Two plastic gears with 1.04 mm bores turn on this fixed pin inside a micro servo, the faster at about 5,500 rpm. Heights are from the floor of its seat, a plastic hole of 1.085 mm that is 5.2 mm deep with a 0.3 mm lead-in. The gears run from 5.2 to 14.0 mm. A plastic socket of 1.04 mm takes the upper end; it starts at 14.15 mm, has a 0.2 mm lead-in and is closed at 15.4 mm. When the output is blocked, the gears push sideways with 35 N at 11.95 mm. The pin must stay put without glue, in a dry, greased case. We need 300,000 a year.

Held at both ends, 9.8 mm apart, the pin sees at most 35 × 7.05 × 2.7 / 9.8 = 68 N mm. On a 1.0 mm diameter that is about 700 MPa, so it has to be hardened steel. I use 420 stainless, which also needs no plating.

Wire is cropped and pointed in a header, which wastes almost nothing at this volume. The foot keeps 1.1 mm for 4.9 mm and gets a straight knurl that bites into its seat. The rest is ground to 1.0 mm after hardening, to give the bores 0.04 mm of play.

The length is 15.2 mm, which leaves 0.2 mm above the pin so that it cannot hold the case open. The upper point is only 0.2 mm long, to save bearing length in the socket.

The model, in CadQuery:

```python
"""Gear pin."""

import cadquery as cq

LEAD_IN = 0.3
SHORT_LEAD_IN = 0.2
PIN_D = 1.0
PIN_FOOT_D = 1.1
PIN_Z = 10.8
PIN_TOP = 26.0
PIN_KNURL = 4.9


d = PIN_D
length = PIN_TOP - PIN_Z
foot_d = PIN_FOOT_D
foot_length = PIN_KNURL
point = SHORT_LEAD_IN

foot = cq.Workplane("XY").circle(foot_d / 2).extrude(foot_length)
shaft = (
    cq.Workplane("XY")
    .circle(d / 2)
    .extrude(length)
    .union(foot)
    .faces("<Z")
    .edges()
    .chamfer(LEAD_IN)
    .faces(">Z")
    .edges()
    .chamfer(point)
)

result = shaft
```
